Inside a robot's chest, the lower end of a hydraulic cylinder needs an anchor on a 12 mm aluminium floor plate. The cylinder's two ears stand 16 mm apart and turn on a 10 mm pin, whose axis must lie 26 mm above the floor. The cylinder's body begins 11.5 mm above that axis and leans up to 7 degrees forward as it works. It pushes with 5.2 kN and pulls with 4.2 kN. The floor has two counterbored M6 holes on the post's centre line, 4 mm in front of the pin's axis and 14 mm behind it; their M6 × 16 screws stand 10.2 mm out of the floor. The floor's front edge lies 13 mm in front of the pin's axis. One anchor is wanted.

The ears leave 16 mm, so the post is a single tongue 15.8 mm thick, milled from 7075-T6. The pin is pressed into it and the ears turn outside. At 5.2 kN the pin bears on 10 × 15.8 mm with 33 MPa.

The top is rounded to 10 mm about the pin. The cylinder's body turns about the same axis at 11.5 mm, so 1.5 mm stays free at every lean. From there the sides run straight down to a foot 35 mm long, which steadies the post against the forward lean.

Two M6 screws come up from below into blind threads. The front one is nearer the pin and takes 14/18 of the pull, 3.3 kN. The drilled holes end about 7.5 mm under the pin's bore, so they don't weaken it.

CAD program (build123d, mm):

```python
"""Cylinder post, as it stands in the chest: the origin is the middle of the robot's shoulder axis, z is up and the front looks toward -y.
The pin's axis runs along x at y = -11, z = -160, and the top of the floor is z = -186."""

import math
from types import SimpleNamespace as Sizes
from build123d import *

PITCH = {2.5: 0.45, 3: 0.5, 4: 0.7, 5: 0.8, 6: 1, 8: 1.25, 10: 1.5, 12: 1.75, 16: 2}
LEAD_IN = 0.4
UNDERSIZE = 0.02
FIT = "H7"
LARGE_CYLINDER = Sizes(name="Large", parts="Large", bore=30, rod=12, stroke=56, closed=132, wide=40, pad=22, gallery=18, start=11.5, bottom=17, gland=15, flange=3, seal=(20, 5),
                       retainer=(22, 2), pin=10, eye=12, gap=16, cell=30, cell_r=10, cell_t=12, shank=13, window=6, gauge=16.5, stud=8, stud_l=10, flats=10)
LUG_R = 11
CHEST_FRONT = -24
CHEST_BOTTOM = -198
SHELF = 12
CHEST_CYLINDER = (-18, -11, -160)
POST_SCREWS_Y = (-15, 3)
ADD = Mode.ADD
CUT = Mode.SUBTRACT
X = Vector(1, 0, 0)
Z = Vector(0, 0, 1)


def frame(at, z, x=None):
    return Plane(origin=at, x_dir=x, z_dir=z).location


def spots(way, *points):
    """Places for holes or screws on a face that looks along way."""
    return [frame(p, way) for p in points]


def joined(arcs):
    """The face inside a ring of arcs (start, middle, end) and the lines between them; a sharp corner has no middle."""
    edges = []
    for (a, m, b), (following, _, _) in zip(arcs, arcs[1:] + arcs[:1]):
        if m is not None:
            edges.append(Edge.make_three_point_arc(a, m, b))
        if (following - b).length > 1e-6:
            edges.append(Edge.make_line(b, following))
    return Face(Wire(edges))


def outline(*corners):
    """A polygon of corners (u, v), or (u, v, radius) where it is rounded."""
    points, arcs = [Vector(c[0], c[1]) for c in corners], []
    for k, (p, corner) in enumerate(zip(points, corners)):
        r = corner[2] if len(corner) > 2 else 0
        a, b = (points[k - 1] - p).normalized(), (points[(k + 1) % len(points)] - p).normalized()
        half = math.radians(a.get_angle(b)) / 2
        arcs.append((p + a * (r / math.tan(half)), p + (a + b).normalized() * (r / math.sin(half) - r), p + b * (r / math.tan(half))) if r else (p, None, p))
    return joined(arcs)


def belt(*circles):
    """The outline that a belt takes, anticlockwise, round circles (u, v, radius); radius 0 is a corner."""
    def heading(a, b):
        return math.atan2(b[1] - a[1], b[0] - a[0]) - math.asin((b[2] - a[2]) / math.dist(a[:2], b[:2]))

    arcs = []
    for k, (u, v, r) in enumerate(circles):
        start = heading(circles[k - 1], circles[k])
        turn = (heading(circles[k], circles[(k + 1) % len(circles)]) - start) % math.tau
        a, m, b = (Vector(u + r * math.sin(t), v - r * math.cos(t)) for t in (start, start + turn / 2, start + turn))
        arcs.append((a, m if r else None, b))
    return joined(arcs)


def slab(axis, lo, hi, face, mode=ADD):
    """Extrudes a sketch from lo to hi along x (sketch in y, z), y (in x, z) or z (in x, y)."""
    plane = {"x": Plane.YZ.offset(lo), "y": Plane.XZ.offset(-hi), "z": Plane.XY.offset(lo)}[axis]
    extrude(plane * face, amount=hi - lo, dir=plane.z_dir, mode=mode)


def bore(places, *steps, lead=0.0, far=0.0):
    """Stepped holes down from each place. A step is (diameter, depth), with FIT or a thread's pitch as a third size."""
    corners, top = [(0, 0)], 0
    for d, depth, *_ in steps:
        corners += [(d / 2, -top), (d / 2, -depth)]
        top = depth
    if lead:
        corners[1:2] = [(corners[1][0] + lead, 0), (corners[1][0], -lead)]
    if far:
        corners[-1:] = [(corners[-1][0], far - top), (corners[-1][0] + far, -top)]
    cutter = Solid.revolve(Plane.XZ * outline(*corners, (0, -top)), 360, Axis.Z)
    add([place * cutter for place in places], mode=CUT)


def thread(m, depth, pitch=None):
    """The steps of a blind thread, with room for the tap's lead and for its chips."""
    pitch = pitch or PITCH[m]
    depth += 1.5 * pitch - 0.5
    return (m, depth, pitch), (round(m - pitch + 0.001, 2), depth + 1.6 * pitch)


def tapped(places, m, depth):
    bore(places, *thread(m, depth))


def reamed(places, d, depth, lead=LEAD_IN):
    bore(places, (d, depth, FIT), lead=lead)


def pin_holes(places, d, depth, lead=LEAD_IN):
    """For a dowel that is pressed in: cut with an undersize reamer."""
    reamed(places, d - UNDERSIZE, depth, lead)


def post_screws():
    return spots(-Z, *((CHEST_CYLINDER[0], y, CHEST_BOTTOM) for y in POST_SCREWS_Y))


(x, y, z), floor, half = CHEST_CYLINDER, CHEST_BOTTOM + SHELF, LARGE_CYLINDER.gap / 2 - 0.1
with BuildPart() as part:
    slab("x", x - half, x + half, belt((y, z, LUG_R - 1), (CHEST_FRONT + 2, floor, 0), (POST_SCREWS_Y[1] + 10, floor, 0)))
    pin_holes(spots(X, (x + half, y, z)), LARGE_CYLINDER.pin, 2 * half)
    tapped([place * Pos(0, 0, -SHELF) for place in post_screws()], 6, 10.8)

result = part.part
```
